At the foot of each rear post of a delivery robot, a piece is needed that passes the post's load to a polyurethane buffer below. Measured from the axis of the 30 mm square post, the 25 mm buffer is centred 13 mm outboard and 16 mm forward; its flat end is 15 mm across and pushes up with as much as 1,300 N. A spring strut also bears on the piece through two 3 mm lugs, 25 mm across their outsides and centred 32 mm inboard. It pushes them rearward with up to 275 N, nearly level with the piece. At the end of the suspension's swing a 4 mm steel edge, 6 mm inboard of the axis, strikes the underside. Left and right are mirrored; 1,000 a year, for indoor use.

All the contacts lie near one level, so a flat plate can serve them: 75 × 43 × 6 mm, laser-cut from S355.

Its edges follow the neighbours. It reaches 48 mm inboard, 3.7 mm past the farther lug, which leaves a ledge for the weld. Outboard it reaches 27 mm, 1.5 mm past the buffer's side. Forward it reaches 26 mm, 2.5 mm past the buffer's flat end, and rearward 17 mm, 2 mm past the post.

The buffer's centre is only 1 mm ahead of the post's front wall, so its 1,300 N bends the plate little. The strut's 275 N, 32 mm off the axis, makes 8.8 N m in the plate's own plane, where it is stiffest.

A 6 mm hole vents the post that the plate closes. There are no threads or countersinks, so the right-hand shoe is the left one turned over.

The model, in build123d:

```python
"""Post shoe."""

import functools
from build123d import *

PLATE_T = 6
VENT_D = 6
SHOE_X, SHOE_Y = (-48, 27), (-26, 17)  # under each rear post, from its axis
once = functools.cache


@once
def make_post_shoe():
    """Closes a rear post, stands on the buffer below and carries the strut's lugs. Origin on the post's axis; +x is outboard, -y is forward."""
    with BuildPart() as shoe:
        with BuildSketch():
            with Locations((sum(SHOE_X) / 2, sum(SHOE_Y) / 2)):
                RectangleRounded(SHOE_X[1] - SHOE_X[0], SHOE_Y[1] - SHOE_Y[0], 3)
            Circle(VENT_D / 2, mode=Mode.SUBTRACT)
        extrude(amount=PLATE_T)
    return shoe.part


result = make_post_shoe()
```
